- Closes the seal round one end of a laser rod and steadies the rod. Two per machine, 240 a year.
- Datum: the water block's outer face, on the rod's axis.
- Block: M12 x 1 thread 7.5 deep, then an 11 bore to 9.7, then a seal seat 10 across to 12 deep. It holds an O-ring 7 x 1.8.
- Rod: 7 across, its end face 6.5 deep.
- The beam leaves that face 7 wide, spreads by up to 10 mrad and must not touch anything.
- A dust bellows for 16 mm spigots slips on outside, from 2 out.
- A lamp fitting begins 12.5 above the axis.
- Cooling water at 2 bar behind the seal; strong stray light.
- The rod's face is cleaned with a swab, with the seal left shut.

Guiding the rod and letting the beam out ask for different bores. The nose, 9.5 deep in the block, guides the rod in a 7.2 bore over 2.3 mm. From 0.5 behind the rod's face outward the bore is 8.5, which leaves the beam 0.75 a side. At 10 mrad over the 17.5 mm to the mouth it spreads by only 0.18. A swab gets in too.

A wider bore runs out of metal: at the thread's relief, 10.4 across, 8.5 leaves a wall of 0.95.

The nose's flat face backs the O-ring. Water at 2 bar pushes on it with about 8 N, so hand tightening is enough. The head is 16 across and 11 long, and serves as both grip and bellows spigot.

It is turned from 304 in two chuckings and passivated: the steel resists the water and, unlike a plastic, the stray light.

The part in CadQuery (millimetres):

```python
"""Rod holder. Only its nose guides the rod. From there the bore is wider, so that the beam passes clear and a swab reaches the rod's face."""

import math
import cadquery as cq

DRILL_POINT = 140
LEAD_IN = 0.5
CHAMBER_L = 110
END_BLOCK_T = 24
ROD_D = 7
ROD_L = 145
ROD_THREAD = 12
GLAND_NOSE = 9.5
GLAND_HEAD = 11
HOLDER_BORE, ROD_PROUD = 8.5, 0.5  # the rod's end stands free in the beam's way through its holder
HOLDER_BORE_DEPTH = (CHAMBER_L - ROD_L) / 2 + END_BLOCK_T + GLAND_HEAD + ROD_PROUD
HOLDER_DRILL_DEPTH = HOLDER_BORE_DEPTH + HOLDER_BORE / 2 / math.tan(math.radians(DRILL_POINT / 2))


def turned(*profile):
    """A body of revolution about z through (diameter, z) points."""
    return cq.Workplane("XZ").polyline([(d / 2, z) for d, z in profile]).close().revolve(360, (0, 0, 0), (0, 1, 0))


def sink(part, point, *profile):
    """Stepped hole through (diameter, depth) points."""
    tool = turned((0, 0), *[(d, -z) for d, z in profile])
    return part.cut(tool.translate(point))


def gland_screw(thread, bore):
    """With its head seated, its nose keeps the O-ring round rod or lamp in its seat."""
    nose, tip, head = thread - 1.4, -GLAND_NOSE, thread + 4
    return turned((bore, tip), (nose, tip), (nose, -6), (thread, -5.3), (thread, -2), (nose - 0.2, -2), (nose - 0.2, 0), (head, 0),
                  (head, GLAND_HEAD - 0.5), (head - 1, GLAND_HEAD), (bore, GLAND_HEAD))


part = gland_screw(ROD_THREAD, ROD_D + 0.2)
result = sink(part, (0, 0, GLAND_HEAD), (HOLDER_BORE + 2 * LEAD_IN, 0), (HOLDER_BORE, LEAD_IN), (HOLDER_BORE, HOLDER_BORE_DEPTH), (0, HOLDER_DRILL_DEPTH))
```
